The tool platform is a cage: two square frames, one above the other, kept apart at their corners. I need the corner piece, four a year.

The frames' facing sides are 190 apart. Each frame is 230 square outside with bars 30 wide, and has a 9 mm hole at each corner, 15 in from both edges. From above, an M8x35 screw passes through 20 of frame. From below, an M8x50 passes through 30 of frame and bracket.

Ropes pull at the corners of both frames, each with up to 490 N. Take that as a sideways force between the frames, on one corner piece alone. Tools and leads use the space inside the cage, and ropes sweep past outside, so stay within the bars' width. The whole platform hangs on ropes, so mass counts.

Square bar, 30 x 30 in 6061-T6, milled to 190 at the ends, matches the frames' bars and stands flush with them inside and out. Its flat ends give the corner a broad seat, so the cage needs no bracing.

With both ends held, 490 N sideways bends it with 490 × 95 = 47 N m. On a section modulus of 4,500 mm³ that is 10 MPa, so aluminium is ample. A post weighs under half a kilogram.

Each end has an M8 thread on the axis, 23 deep. The lower screw enters 20 and the upper one 15, so one depth serves both and the post fits either way up. The bar is sawn a little long, and both ends are milled square, all four posts to one length: an end only 0.1 out of square across its 30 would seat on one edge, or lean the post by 0.6 over its length. Drilling and tapping finish it.

The part in FreeCAD (millimetres):

```python
"""Platform post."""

import FreeCAD as App
import Part
from FreeCAD import Vector

PZ = Vector(0, 0, 1)
NZ = Vector(0, 0, -1)
PITCH = {3: 0.5, 4: 0.7, 5: 0.8, 6: 1, 8: 1.25, 10: 1.5, 12: 1.75}
CUBE_BAR = 30
CUBE_POST = 190


def block(x0, x1, y0, y1, z0, z1):
    return Part.makeBox(x1 - x0, y1 - y0, z1 - z0, Vector(x0, y0, z0))


def holes(shape, d, depth, normal, points):
    """Holes into the face that looks along normal."""
    for p in points:
        shape = shape.cut(Part.makeCylinder(d / 2, depth, Vector(*p), -normal))
    return shape


def tapped(shape, m, depth, normal, points):
    """Blind threads, drilled three pitches deeper."""
    shape = holes(shape, m, depth, normal, points)
    return holes(shape, m - PITCH[m], depth + 3 * PITCH[m], normal, points)


part = block(-CUBE_BAR / 2, CUBE_BAR / 2, -CUBE_BAR / 2, CUBE_BAR / 2, 0, CUBE_POST)
part = tapped(part, 8, 23, PZ, [(0, 0, CUBE_POST)])
part = tapped(part, 8, 23, NZ, [(0, 0, 0)])

result = part
Part.show(result)
```
